The motor controls of a stair climber hang low between its two side beams. Design the body of their case. Two 2 mm end plates are welded to it, and a gasketed lid closes it from above.

Datum: the beams' underside is z 0, the machine's middle x 0, the front bolts y 0.
- Hung by M6 bolts through 25 mm spacers at x +/-177, y 0 and 90.
- Lid screws: M4 at x +/-162, y -15, 41 and 97.
- Contents: two controllers 116 x 58 x 38, a relay 60 x 28 x 30 and a resistor 60 x 28 x 16, each on two M4 screws; a circuit board 110 x 62 on four M3 standoffs.
- Free room: y -34 to 115, x +/-197. Stair edges can rise to z -86.
- Splashes and grit from below.
- 150 a year.

The case needs a closed underside, side flanges to hang from and a flat rim for the gasket. One channel with outward flanges gives all three from a single blank of 2 mm DC01 with four bends, so the body has no seam. The only seams are at the end plates.

Outside it is 300 mm wide and 51 deep. The floor lies at z -76, 10 mm above the highest stair edge, and leaves 49 mm inside for the 38 mm controllers. They stand lengthwise in the 132 mm between the end plates.

The flanges reach x +/-191 and carry both the hanging bolts, in 6.6 mm holes, and the lid screws. Two millimetres won't hold an M4 thread, so fourteen 6.7 mm holes take rivet bushes for lid and units. Four 4.2 mm holes take the board's self-clinching standoffs. Twelve of these holes pierce the floor, so to keep splashes out the units' eight bushes must be the closed-end kind, set with sealant, and the standoffs blind. The bushes' bodies hang 3.8 mm under the floor, which leaves 6.2 mm over the highest stair edge.

CAD program (build123d, mm):

```python
"""Control case. A channel with flanges; its two ends are welded on with tight seams all round.

Drawn in the machine's own coordinates: the brief's y 0 is y 235 here, and its z 0 is z 152.
"""

import math
from build123d import *

SHEET = 2
RIVET_BUSH = {4: (6.7, 9.5, 3.8), 5: (7.9, 11.1, 4.4), 6: (9.5, 12.7, 5.1)}  # threads in thin sheet: hole, body, height
BEAM = 40
BEAM_X = 177
INSIDE = BEAM_X + BEAM / 2  # the beams' outer faces
CONTROL_X, CONTROL_Y, CONTROL_Z, CONTROL_SCREWS = 150, (208, 344), (76, 127), (235, 325)  # its underside stays 10 above the highest stair edge
CONTROL_LID_SCREWS = [(s * 162, y) for s in (-1, 1) for y in (220, 276, 332)]
BOARD_AT = (88, 244)
BOARD_HOLES = (51, 27)
DRIVER = (116, 58, 38)
TRAVEL_RELAY = (60, 28, 30)
RESISTOR = (60, 28, 16)
CONTROL_UNITS = [(DRIVER, (-116, 276), -90), (DRIVER, (-4, 276), 90), (TRAVEL_RELAY, (132, 309), 90), (RESISTOR, (102, 309), 90)]  # a lane of 54 between the drivers takes the lugs
SIDES = (-1, 1)
SIDE, FRONT, TOP = Plane.YZ, Plane.XZ, Plane.XY
CUT = Mode.SUBTRACT


def heading(p, q):
    return math.degrees(math.atan2(q[1] - p[1], q[0] - p[0]))


def step(p, angle, along, left=0):
    """The point so far from p along a heading, and so far to its left."""
    c, s = math.cos(math.radians(angle)), math.sin(math.radians(angle))
    return (p[0] + along * c - left * s, p[1] + along * s + left * c)


def outline(corners):
    """A face from corners (p, q) or (p, q, radius)."""
    with BuildSketch() as face:
        Polygon(*[c[:2] for c in corners], align=None)
        for c in corners:
            if len(c) > 2:
                fillet(face.vertices().sort_by_distance((c[0], c[1], 0))[0], c[2])
    return face.sketch


def strip(line, t, r=None):
    """The section of a folded sheet: line is one face, the metal lies to its left (to its right if t is negative)."""
    r, near, far = r or abs(t), [line[0]], [step(line[0], heading(*line[:2]), 0, t)]
    for p, q, n in zip(line, line[1:], line[2:]):
        turn_by = (heading(q, n) - heading(p, q) + 180) % 360 - 180
        hollow = turn_by * t > 0
        near.append((*q, r + abs(t) * hollow))
        far.append((*step(q, heading(p, q) + turn_by / 2, 0, t / math.cos(math.radians(turn_by / 2))), r + abs(t) * (not hollow)))
    return outline(near + [line[-1], step(line[-1], heading(*line[-2:]), 0, t)] + far[::-1])


def slab(face, start, end=None, plane=SIDE, mode=Mode.ADD):
    """Extrudes a face between two levels along x (SIDE), y (FRONT), z (TOP) or a plane's normal; one level is a thickness, centred."""
    start, end = (-start / 2, start / 2) if end is None else sorted((start, end))
    way = -1 if plane is FRONT else 1
    extrude(plane.offset(way * start) * (outline(face) if isinstance(face, list) else face), end - start, dir=plane.z_dir * way, mode=mode)


def rods(d, points, start, end=None, plane=TOP, mode=Mode.ADD):
    with BuildSketch() as circles:
        with Locations(*points):
            Circle(d / 2)
    slab(circles.sketch, start, end, plane, mode)


def holes(d, points, start=3000, end=None, plane=SIDE):
    rods(d, points, start, end, plane, CUT)


def ears(unit, centre, angle=0):
    return [step(centre, angle, s * (unit[0] / 2 - 5)) for s in SIDES]


BOARD_SCREWS = [(s * BOARD_HOLES[0], t * BOARD_HOLES[1]) for s in SIDES for t in SIDES]


def both_halves(half):
    return half + [(-x, w) for x, w in half[::-1]]


(front, rear), (floor, top) = CONTROL_Y, CONTROL_Z
with BuildPart() as case:
    slab(strip(both_halves([(6 - INSIDE, top - SHEET), (-CONTROL_X, top - SHEET), (-CONTROL_X, floor)]), SHEET), front + SHEET, rear - SHEET, FRONT)
    holes(6.6, [(s * BEAM_X, y) for s in SIDES for y in CONTROL_SCREWS], plane=TOP)
    holes(RIVET_BUSH[4][0], CONTROL_LID_SCREWS + [p for unit in CONTROL_UNITS for p in ears(*unit)], plane=TOP)
    holes(4.2, [(BOARD_AT[0] + x, BOARD_AT[1] + y) for x, y in BOARD_SCREWS], plane=TOP)  # self-clinching standoffs M3

result = case.part
```
